The side walls of an 850 °C furnace chamber are 684 mm long and 50 thick, laid in courses 114 mm high with 1 mm joints, and ceramic pegs stand out of them to carry the tubes of the heating coils. A peg sits 57 mm from each end of a course at mid-height, directly above the one in the course below, though the upright joints shift by half a unit from course to course; its shank is 15.8 mm in diameter and 48 long, and it bears about 3 N, 23 mm out from the wall. Needed are 720 a year of the full-length units that hold these pegs, for both ends of a course and both walls.

Light firebrick insulates and can be sawn and drilled, so a peg needs no special moulded block. The brick is cut from 9 x 4.5 x 2 inch stock to 227 x 113 x 50 mm, 1 mm under its pitch of 228 x 114 for the mortar. Three of them fill the 684 mm course.

The peg's hole lies 57 mm from the middle, a quarter of the pitch. It then also lies 57 mm from the end of the course, which is the middle of the half brick that ends the next course. So the pegs stand in one upright line although the joints are staggered.

The hole is at mid-height, so the brick can be turned round for the other end of the course or the other wall, and one pattern does for all.

It is drilled 16 mm right through. That leaves 0.1 mm for cement all round the shank, and the 48 mm shank is held over nearly the full thickness. The load is small: 3 N x 23 mm = 69 N mm.

The model, in CadQuery:

```python
"""Peg brick."""

import cadquery as cq

MORTAR = 1  # each brick is sawn so much under its pitch; the mortar in the joints is left out
BRICK_L, BRICK_H, BRICK_T = 228, 114, 50
PEG_D = 16
PEG_OFF = BRICK_L / 4  # from the brick's middle

result = (
    cq.Workplane("XY")
    .rect(BRICK_L - MORTAR, BRICK_H - MORTAR)
    .extrude(BRICK_T)
    .cut(cq.Workplane("XY").center(PEG_OFF, 0).circle(PEG_D / 2).extrude(BRICK_T))
)
```
